- Front cross tube of an indoor one-person vehicle's welded chassis. Datum: its own centre.
- At each end a 30 mm square tube rises outwards at 55 degrees to a caster. The axes meet 145 mm from the datum.
- Two 30 mm square rails butt on its rear face, 118 mm to each side.
- A hinge barrel, 20 mm across and 72 mm long, sits midway along its front face, its axis 3 mm above the datum. The footplate's two heels press up under the bar, 39 mm to each side.
- Worst load: a 136 kg rider steps on the footplate, 1,334 N, 96 mm ahead. The casters react up to 361 mm to each side.
- Three cable bundles come down the rising tubes and leave to the rear, at the middle and 65 mm to each side, through 20 mm grommets.
- Dry indoor use; 60 a year.

The bar must carry a rider's step out to the casters and still let cables through. I take 30 mm square S355 tube, to match its neighbours, sawn and drilled.

Each end is cut at 27.5 degrees, half of the arms' 55, so that both tubes of the joint show the same section and their bores connect for the cables. The length on the axis is 290 mm.

The three 20 mm holes go through the rear wall only. There they lie on the neutral axis for vertical bending and cost little strength. The wall is 3.2 mm. At the middle hole, 667 N × 322 mm is 215 N·m; over about 2,450 mm³ that gives some 90 MPa before the vehicle's own weight, well below 355. The step also twists the bar from the heels outwards: 667 N × 96 mm is 64 N·m on each side. Round the tube's 713 mm² that is 45 N/mm, or 1,200 N in the rear wall, where an outer hole leaves 32 mm²: 38 MPa of shear. With the 80 MPa of bending there it makes some 105 MPa, so the outer holes govern, still well below 355. The outer holes end 28 mm short of the rails, clear of their welds.

The part in build123d (millimetres):

```python
"""Crossbar. Its origin is the right-hand end of its axis, 145 mm from the brief's datum; x runs to the left, y to the rear, z up."""

import math
from build123d import *

def sin(degrees):
    return math.sin(math.radians(degrees))


def cos(degrees):
    return math.cos(math.radians(degrees))


def tan(degrees):
    return math.tan(math.radians(degrees))


UP = (Align.CENTER, Align.CENTER, Align.MIN)
AXLE_Y = 120
SHELL_T = 3
DECK_Y = -320
DECK_Z = 442
DECK_SLOPE = 5
HEAVY, LIGHT = (30, 2.5, 4), (25, 2, 3)
STOUT = (HEAVY[0], 3.2, HEAVY[2])  # EN 10210; takes the rider's step on the footplate past the cable holes
TUBE = HEAVY[0]
BAR_Y, BAR_Z, BAR_HALF, ARM_RISE = -404, 113, 145, 55
RAIL_X = 118
RAIL_END_Y = 345
FRONT_POST_Y = -290
RAIL_Y, RAIL_TOP, RAIL_OUT = BAR_Y + TUBE / 2, BAR_Z + TUBE / 2, RAIL_X + TUBE / 2
BAR_PORTS_X = (65, -65, 0)
BEAM_L = 474
ARM_TOP = 270
ARM_L = (ARM_TOP - BAR_Z) / sin(ARM_RISE)
GROMMET_HOLE = 20
RUNNER_L = 346
HOOP_LEAN = 9
HOOP_X = 207
HOOP_KNEE = 382
HOOP_SLOPE = 36
HOOP_SLOPE_L = 200
HOOP_TOP_HALF = HOOP_X - HOOP_SLOPE_L * sin(HOOP_SLOPE)


def deck_z(y, below=0):
    return DECK_Z - (y - DECK_Y) * tan(DECK_SLOPE) - below / cos(DECK_SLOPE)


SQUARE = (0, 0)
CUTS = {
    "crossbar": (STOUT, 2 * BAR_HALF, (0, ARM_RISE / 2), (0, -ARM_RISE / 2)),
    "rising_arm": (STOUT, ARM_L, (0, ARM_RISE / 2), (0, ARM_RISE - 90)),
    "rail": (HEAVY, RAIL_END_Y - RAIL_Y, SQUARE, SQUARE),
    "cross_member": (HEAVY, 2 * RAIL_X - TUBE, SQUARE, SQUARE),
    "front_post": (HEAVY, deck_z(FRONT_POST_Y, SHELL_T + TUBE) - RAIL_TOP, SQUARE, (0, -DECK_SLOPE)),
    "rear_post": (HEAVY, deck_z(AXLE_Y, SHELL_T + TUBE) - RAIL_TOP, SQUARE, (0, -DECK_SLOPE)),
    "seat_beam": (HEAVY, BEAM_L, SQUARE, SQUARE),
    "bearer": (LIGHT, 2 * RAIL_OUT - 10, SQUARE, SQUARE),
    "seat_runner": (LIGHT, RUNNER_L, SQUARE, SQUARE),
    "left_upright": (LIGHT, HOOP_KNEE, (HOOP_LEAN, 0), (0, -HOOP_SLOPE / 2)),
    "right_upright": (LIGHT, HOOP_KNEE, (-HOOP_LEAN, 0), (0, -HOOP_SLOPE / 2)),
    "left_shoulder": (LIGHT, HOOP_SLOPE_L, (0, HOOP_SLOPE / 2), (0, HOOP_SLOPE / 2 - 45)),
    "right_shoulder": (LIGHT, HOOP_SLOPE_L, (0, HOOP_SLOPE / 2), (0, HOOP_SLOPE / 2 - 45)),
    "top_bar": (LIGHT, 2 * HOOP_TOP_HALF, (0, 45 - HOOP_SLOPE / 2), (0, HOOP_SLOPE / 2 - 45)),
}
CUTS["right_rising_arm"] = CUTS["rising_arm"]


def hole(at, way, d, depth):
    with Locations(Plane(at, z_dir=way)):
        Cylinder(d / 2, depth, align=UP, mode=Mode.SUBTRACT)


def sawn(name):
    """A square tube of the cut list, along x from 0."""
    (size, wall, r), length, start, end = CUTS[name]
    with BuildPart(mode=Mode.PRIVATE) as tube:
        with BuildSketch(Plane.YZ.offset(-size)):
            RectangleRounded(size, size, r)
            RectangleRounded(size - 2 * wall, size - 2 * wall, r - wall, mode=Mode.SUBTRACT)
        extrude(amount=length + 2 * size)
        for x, (mitre, bevel), keep in ((0, start, Keep.TOP), (length, end, Keep.BOTTOM)):
            split(bisect_by=Plane((x, 0, 0), z_dir=(1, -tan(mitre), -tan(bevel))), keep=keep)
    return tube.part


with BuildPart() as bar:
    add(sawn("crossbar"))
    for x in BAR_PORTS_X:
        hole((BAR_HALF + x, 0, 0), (0, 1, 0), GROMMET_HOLE, TUBE)

result = bar.part
```
